A robot's hollow base stands on a pedestal and has to be closed from below against dust and splashes (IP54).

- The opening is 108 mm across. Around it is a recess 129 mm across and 3.5 mm deep, measured from the floor face.
- In the recess, eight M3 threads lie on a 121 mm circle, the first 22.5° from x. The button-head screws stand 1.65 mm high.
- An O-ring, 112 mm bore and 1.5 mm cord, lies in a groove 1.15 mm deep in the base and must be pressed flat all round.
- Nothing may stand out past the floor face.
- The cover carries no load from the arm. It comes off when the cable is serviced.
- Yearly need: 1,500.

Depth settles this part. The recess is 3.5 mm deep and the screw heads take 1.65 mm, so the sheet can be 1.85 mm at most. I use 1.5 mm, which leaves 0.35 mm between the heads and the floor.

A flat disc is enough, as the O-ring's groove is already in the base. It is laser cut from 5052 aluminium sheet, which resists damp without a coating, and tumbled so that its edge doesn't cut the fitter. No tool is needed.

The disc is 128 mm across, 0.5 mm clear of the recess all round. Eight 3.4 mm holes leave 1.8 mm of metal to the rim. The screws stand 47.5 mm apart round the circle, close enough for thin sheet to hold the O-ring down between them.

The model, in build123d:

```python
"""Base cover."""

from functools import cache
from math import cos, radians, sin
from build123d import *

CLEAR = {2: 2.4, 2.5: 2.9, 3: 3.4, 4: 4.5, 5: 5.5, 6: 6.6, 8: 9}  # ISO 273
COVER_D = 128
COVER_T = 1.5
COVER_SCREWS = (3, 8, 121, 6)


def polar(r, angle):
    return r * cos(radians(angle)), r * sin(radians(angle))


def circle_of(count, pcd, start=0.5):
    """A hole circle whose first hole lies that part of a pitch from the x axis."""
    return [polar(pcd / 2, 360 * (k + start) / count) for k in range(count)]


def screw_circle(screws):
    return circle_of(*screws[1:3], *screws[4:])


def base_cover_sketch():
    with BuildSketch() as flat:
        Circle(COVER_D / 2)
        with Locations(*screw_circle(COVER_SCREWS)):
            Circle(CLEAR[COVER_SCREWS[0]] / 2, mode=Mode.SUBTRACT)
    return flat.sketch


@cache
def make_base_cover():
    with BuildPart() as cover:
        extrude(base_cover_sketch(), COVER_T)
    return cover.part


result = make_base_cover()
```
